A plywood firewall at a drone's tail needs protection from a petrol engine whose silencers reach 350 °C and end 36 mm behind it. From the engine's axis, with x to the right and z up, four M6 isolator studs stand at ±45, ±45 mm. Ignition and sensor leads pass 26 mm bungs at x ±68, z -21 and at x 0, z 46; the fuel pipe passes a 9 mm grommet at x -12, z -122, and the throttle rod an upright 13.5 × 6 mm slot at x 30, z -106. A nylon tail cone covers the firewall's foot; its rim arches from z -134 in the middle down to z -162 at the flanks. The flanks stand about 200 mm apart there and draw in to about 170 mm at z 4, where an arched cowl takes over and closes over the top at z 71. Mass counts, and we need 60 a year.

The shield faces 350 °C silencers at close range and must not burn through if fuel catches fire. Aluminium would melt in a petrol flame; stainless 304 holds, and it doesn't rust in the wet.

It carries no load of its own, because the firewall backs it all over and the four isolators clamp it. So 0.2 mm is enough, and the sheet weighs about 78 g. At that thickness laser cutting is the natural process: every hole comes out in place and there is nothing to bend.

The outline follows the inside of the flanks and the cowl. The sheet runs on down behind the tail cone over the whole firewall. A straight lower edge 0.5 mm above the middle of the cone would save about 25 g, but the cone's rim drops away to the sides, so up to 28 mm of plywood would lie bare at each flank, and a petrol flame would melt the nylon in front of the rest. Behind the cone the sheet has the firewall's five 5.5 mm holes: at x ±40, z -156 for the cone's screws, and at x 0, z -149 and x ±63.6, z -193 for the leg bolts. The cone and the bolts' washers bear on the sheet, so they sit 0.2 mm further aft, which their screws have to spare. The other holes match the firewall's too, 6.6 mm for the studs and full size for the bungs, grommet and slot, so the rubber parts grip shield and plywood together and cover the sharp edges.

The part in build123d (millimetres):

```python
"""Heat shield. Faces the firewall ahead of the engine and its silencers.
Laid flat: X to the right, Y up; the engine's axis is at X 0, Y 462."""

import math
from bisect import bisect
from functools import cache
from itertools import accumulate
from typing import NamedTuple
from build123d import *

class Panel(NamedTuple):
    """A lifting surface of a NACA four-digit section, with a straight trailing edge."""
    chord: float  # at x = 0
    taper: float  # chord lost a millimetre of span
    thick: float
    camber: float
    skin: float
    tail: float = 0.3  # half the gap between the skins at the trailing edge


class Flap(NamedTuple):
    """The section of a control surface."""
    y: float  # hinge line
    z: float
    nose: float  # radius


class End(NamedTuple):
    """A round end of the fuselage, whose outlines are parabolas that carry on the slopes of the shells."""
    row: tuple  # its section on the frame
    length: float  # along y
    swell: tuple  # what half width, depth and height would be at its tip if they ran on straight
    screws: tuple  # x, z


class Servo(NamedTuple):
    """A servo, measured from the underside of its ears."""
    length: float
    width: float
    ears: float
    pitch: float  # of the ear holes
    across: tuple
    hole: float
    up: float
    down: float
    axis: float  # from the nearer end of the case
    arm: float


class Control(NamedTuple):
    """A servo that works a lever of its arm's length through a pushrod, in the frame of its panel."""
    frame: Location
    panel: Panel
    servo: Servo
    x: float  # underside of the servo's ears
    y: float  # servo's axis
    z: float
    hand: int  # the way along x that the output points
    side: int  # the way along z that the arm points
    flap: Flap
    swing: float


SIDES = (1, -1)  # right, left
BOND = 0.1  # glue line
COVER_WALL = 1.2
CLEAR = {2.9: 3.2, 3: 3.4, 4: 4.5, 5: 5.5, 6: 6.6}  # ISO 273 clearance holes
WING_TE, WING_Z = -165, 510
ROOT_CHORD, TIP_CHORD, TIP_X = 520, 200, 2400
WING = Panel(ROOT_CHORD, (ROOT_CHORD - TIP_CHORD) / TIP_X, 0.15, 0.02, 0.8, BOND / 2)  # NACA 2415
BOOM_X = 800
AILERON = Flap(55, 3, 9.4)
BOOM_DROP = 34
BOOM_Z = WING_Z - BOOM_DROP
BUSHING_D = 9
TAIL_TE, FIN_LEAN, FIN_L = -1578, 27, 400
TAIL_CHORD, FIN_ROOT_CHORD, SOCKET_H = 200, 290, 50
CORNER_LEG = 35
FIN_END = FIN_L - CORNER_LEG
FIN_TAPER = (FIN_ROOT_CHORD - TAIL_CHORD) / (FIN_END - SOCKET_H)
FIN = Panel(FIN_ROOT_CHORD + FIN_TAPER * SOCKET_H, FIN_TAPER, 0.13, 0, 0.8)  # NACA 0013
STAB = Panel(TAIL_CHORD, 0, FIN.thick, 0, FIN.skin)
STAB_Z = BOOM_Z + FIN_L * math.cos(math.radians(FIN_LEAN))
TAIL_FLAP = Flap(47, 0, 7.2)  # elevator and rudders
STANDARD = Servo(40.4, 20, 54.5, 49.5, (-5, 5), 4.4, 10, 26.7, 10.1, 32)  # 40 x 20 case, 25-tooth spline
MINI = Servo(35.5, 15, 48, 42, (0,), 3.2, 8, 22, 8, 27)
ARM_GAP = 2.5
ARM_T = 4
BALL_OFF = 5
HULL_Z, DECK_Z, HULL_WALL = 300, 466, 0.4  # the widest line, where the shells meet; the rim under the top covers
DRAFT = 1.5
TAIL_Y, NOSE_Y, HULL_ROWS = -500, 1060, 32
HULL = [  # y, half width, bottom, top, fullness above, fullness below
    (-540, 93, 258, 534, 3.2, 2.5), (TAIL_Y, 100, 238, 534, 3.4, 2.6), (-400, 114, 201, 534, 3.8, 2.9), (-300, 125, 181, 534, 4, 3.1),
    (-200, 134, 170, 534, 4, 3.2), (0, 144, 165, 535, 4, 3.2),
    (250, 146, 165, 542, 4, 3.2), (480, 142, 165, 552, 4, 3.2), (620, 137, 167, 545, 3.7, 3.2), (760, 129, 175, 520, 3.4, 3.1),
    (900, 115, 200, 478, 3.2, 2.9), (990, 100, 222, 440, 2.9, 2.7), (NOSE_Y, 83, 240, 403, 2.6, 2.5), (1100, 70, 251, 378, 2.4, 2.4)]
TAIL_CONE = End((*HULL[1][:3], 328, 2.6, HULL[1][5]), -58, (76, 35, 22), (40, HULL_Z + 6))  # closes the belly under the engine
PLY = 6
UNDER_DECK = DECK_Z - PLY
REAR_BULKHEAD = -90
MAIN_BULKHEAD = 250
MID_FRAME = 520
LEG_FRAME = 739
PACK_FRAME = 900
FORMERS = (-372, -243)
DECK_TENON, DECK_TENON_X = 16, {FORMERS[0]: 84, FORMERS[1]: 92, REAR_BULKHEAD: 50, MAIN_BULKHEAD: 50, MID_FRAME: 106, LEG_FRAME: 96, PACK_FRAME: 40}
SHIELD_T = 0.2
TEE_HOLE = 5.5  # for the tee nuts of the tail cone's screws
BUNG_D = 26
KEEL_X = 2.5
PUSHER_Z = 462
ENGINE_MOUNT = 90
ISOLATOR_H = 20
ENGINE_Y = TAIL_Y - SHIELD_T - ISOLATOR_H
CYLINDER_AT = 62
THROTTLE_DROP = 77
WING_AT = Pos(0, WING_TE, WING_Z)
STAB_AT = Pos(0, TAIL_TE, STAB_Z)
FIN_AT = [Pos(s * BOOM_X, TAIL_TE, BOOM_Z) * Rot(0, -90 - s * FIN_LEAN, 0) for s in SIDES]
THROTTLE = Flap(ENGINE_Y - CYLINDER_AT, PUSHER_Z - THROTTLE_DROP, 0)
CONTROLS = {
    "right aileron": Control(WING_AT, WING, STANDARD, 1520, 140, 5, 1, -1, AILERON, 20),
    "left aileron": Control(WING_AT, WING, STANDARD, -1520, 140, 5, -1, -1, AILERON, 20),
    "elevator": Control(STAB_AT, STAB, MINI, 90, 110, 0, -1, -1, TAIL_FLAP, 25),
    "right rudder": Control(FIN_AT[0], FIN, MINI, 178, 110, 0, 1, 1, TAIL_FLAP, 25),
    "left rudder": Control(FIN_AT[1], FIN, MINI, 178, 110, 0, 1, -1, TAIL_FLAP, 25),
    "throttle": Control(Pos(), None, STANDARD, KEEL_X + PLY, THROTTLE.y + 146, THROTTLE.z, 1, -1, THROTTLE, 37.5)}


def rounded(x, y, radius):
    """A rectangle between limits, with round corners."""
    with BuildSketch() as sketch:
        with Locations((sum(x) / 2, sum(y) / 2)):
            RectangleRounded(abs(x[1] - x[0]), abs(y[1] - y[0]), radius)
    return sketch.sketch


def square_of(x, y):
    return [(a * x, b * y) for a in SIDES for b in SIDES]


def fairing_section(y, half, z0, z1, powers, mid, side, skirt=0):
    """The outline across Y: a superellipse above and another below the widest line, each with its draft.
    With skirt: the upper one alone, which swings out by the belly's wall and follows the belly so far down."""
    edges, slope, out = [], math.tan(math.radians(DRAFT)), (HULL_WALL + BOND) * bool(skirt)
    for high, power in zip((z1 - mid, z0 - mid), powers):
        lean = slope * abs(high)
        turns = [k * math.pi / 400 for k in range(401)]
        rise = [abs(math.sin(t)) ** (2 / power) if 0 < k < 400 else 0 for k, t in enumerate(turns)]
        fine = [((half - lean * r) * math.copysign(abs(math.cos(t)) ** (2 / power), math.cos(t)), mid + high * r) for t, r in zip(turns, rise)]
        run = [0, *accumulate(math.dist(a, b) for a, b in zip(fine, fine[1:]))]
        spots = [(bisect(run, s := run[-1] * k / 16) - 1, s) for k in range(1, 16)]
        points = [(half + out, mid), *([a + (b - a) * (s - run[i]) / (run[i + 1] - run[i]) for a, b in zip(fine[i], fine[i + 1])] for i, s in spots), (-half - out, mid)]
        ways = [Vector(-lean, 0, way * high).normalized() * (run[-1] / 16) for way in (1, -1)]
        edges.append(Edge.make_spline([Vector(x, y, z) for x, z in points], ways, parameters=list(range(17)), scale=False))
    if skirt:
        corners = [(s * (half + out - down * slope), y, mid - down) for s in (-1, 1) for down in (skirt, 0)[::s]]
        return Wire([edges[0], *(Edge.make_line(a, b) for a, b in zip(corners, corners[1:]))])
    return Wire([edges[0], Edge.make_line((-half, y, mid), (half, y, mid))] if side else edges)


def even(rows, count):
    """Rows at even steps, on curves that pass through the given ones and never overshoot them."""
    steps = [math.hypot(b[0] - a[0], max(abs(v - u) for u, v in zip(a[1:4], b[1:4]))) for a, b in zip(rows, rows[1:])]
    rates = [[(v - u) / h for u, v in zip(a, b)] for a, b, h in zip(rows, rows[1:], steps)]
    slopes = [rates[0], *([2 * p * q / (p + q) if p * q > 0 else 0 for p, q in zip(a, b)] for a, b in zip(rates, rates[1:])), rates[-1]]
    for i in range(count):
        s, k = i * sum(steps) / (count - 1), 0
        while k < len(steps) - 1 and s > steps[k]:
            s, k = s - steps[k], k + 1
        t, h = s / steps[k], steps[k]
        yield [(1 + 2 * t) * (1 - t) ** 2 * a + t * (1 - t) ** 2 * h * p + t * t * (3 - 2 * t) * b + t * t * (t - 1) * h * q for a, b, p, q in zip(rows[k], rows[k + 1], slopes[k], slopes[k + 1])]


def fairing(rows, mid, wall=0, dome=0, side=0, count=24, skirt=0):
    """A smooth body along Y through rows (y, half width, bottom, top, fullness above, below). With wall: the room inside it.
    dome: the depth of a round front end. side=1: only what lies above mid."""
    rows = [list(r) for r in rows]
    if dome:
        y, half, z0, z1, *powers = rows.pop()
        rows += [[y - dome + dome * math.sqrt(1 - f * f), half * f, mid + (z0 - mid) * f, mid + (z1 - mid) * f, *powers] for f in (1, 0.97, 0.92, 0.85, 0.75, 0.6, 0.45, 0.3, 0.15)]
    rows = list(even(rows, count))
    if wall:
        near = [(rows[max(k - 1, 0)], rows[min(k + 1, count - 1)]) for k in range(count)]
        slopes = [[math.atan2(abs(b[i] - a[i]), b[0] - a[0]) for i in (1, 2, 3)] for a, b in near]
        back = [wall * math.sin(s[0]) * (bool(dome) and k > 0) for k, s in enumerate(slopes)]
        steps = [[wall / math.cos(a) - b * math.tan(a) for a in s] for s, b in zip(slopes, back)] if not dome else [[wall * max(math.cos(s[0]), 0.3)] * 3 for s in slopes]
        rows = [[r[0] - b, r[1] - d[0], r[2] + d[1], r[3] - d[2], *r[4:]] for r, d, b in zip(rows, steps, back)]
        rows[0][0] -= 0.2
        rows[-1][0] += 0.2 * (not dome)
    return Solid.make_loft([fairing_section(*r[:4], r[4:], mid - bool(side and wall), side, skirt) for r in rows])


@cache
def hull(wall=0):
    return fairing(HULL, HULL_Z, wall, count=HULL_ROWS)


def hull_outline(y, wall=HULL_WALL):
    """The room inside the shells at y, laid flat: X across, Y up."""
    cut = (hull(wall + BOND) & Face.make_rect(2000, 2000, Plane.XZ.offset(-y))).face()
    flat = Plane.XZ.offset(-y).to_local_coords(cut)
    return flat if flat.normal_at().Z > 0 else -flat


def lever_face(c):
    """The x of the face that the ball links sit on, on arm and horn alike."""
    return c.x + c.hand * (c.servo.up + ARM_GAP + ARM_T)


def make_frame(y, t, windows, mortises=(), holes=()):
    """A bulkhead from y to y + t, laid flat: X across, Y up. windows: (x limits, z limits); holes: (x, z, diameter)."""
    with BuildPart() as frame:
        with BuildSketch():
            add(hull_outline(y + t * (y > 200)))
            if y in DECK_TENON_X:
                with Locations((0, UNDER_DECK)):
                    Rectangle(400, 200, align=(Align.CENTER, Align.MIN), mode=Mode.SUBTRACT)
                with Locations(*[(s * DECK_TENON_X[y], UNDER_DECK) for s in SIDES]):
                    Rectangle(DECK_TENON, 2 * PLY - 1)
            elif y == TAIL_Y:  # it stands up inside the cowl
                add(hull_outline(y, COVER_WALL + BOND) + Pos(0, DECK_Z) * Rectangle(400, 400, align=(Align.CENTER, Align.MAX)), mode=Mode.INTERSECT)
            for x, z in windows:
                add(rounded(x, z, min(12, (x[1] - x[0]) / 2 - 1, (z[1] - z[0]) / 2 - 1)), mode=Mode.SUBTRACT)
            for face in mortises:
                add(face, mode=Mode.SUBTRACT)
            for x, z, d in holes:
                with Locations((x, z)):
                    Circle(d / 2, mode=Mode.SUBTRACT)
        extrude(amount=t)
    return frame.part


ISOLATORS = square_of(ENGINE_MOUNT / 2, ENGINE_MOUNT / 2)
FUEL_XZ, BUNGS = (-12, 340), {"right": (68, 441), "left": (-68, 441), "top": (0, 508)}
THROTTLE_XZ = (lever_face(CONTROLS["throttle"]) + BALL_OFF, THROTTLE.z - STANDARD.arm * (1 + math.cos(math.radians(CONTROLS["throttle"].swing))) / 2)
THROTTLE_SLOT = Pos(THROTTLE_XZ) * SlotOverall(13.5, 6, 90)
FIREWALL_HOLES = [*((x, PUSHER_Z + z, CLEAR[6]) for x, z in ISOLATORS), (*FUEL_XZ, BUSHING_D), *((x, z, BUNG_D) for x, z in BUNGS.values())]
LEG_BOLTS = [(63.58, 268.78), (-63.58, 268.78), (0, 313)]  # M5, into the yoke of the rear legs
FOOT_HOLES = [*((s * TAIL_CONE.screws[0], TAIL_CONE.screws[1], TEE_HOLE) for s in SIDES), *((x, z, CLEAR[5]) for x, z in LEG_BOLTS)]  # behind the tail cone

with BuildPart() as shield:  # it covers the whole firewall, as the tail cone would melt in a petrol flame
    add(make_frame(TAIL_Y, SHIELD_T, [], [THROTTLE_SLOT], FIREWALL_HOLES + FOOT_HOLES))

result = shield.part
```
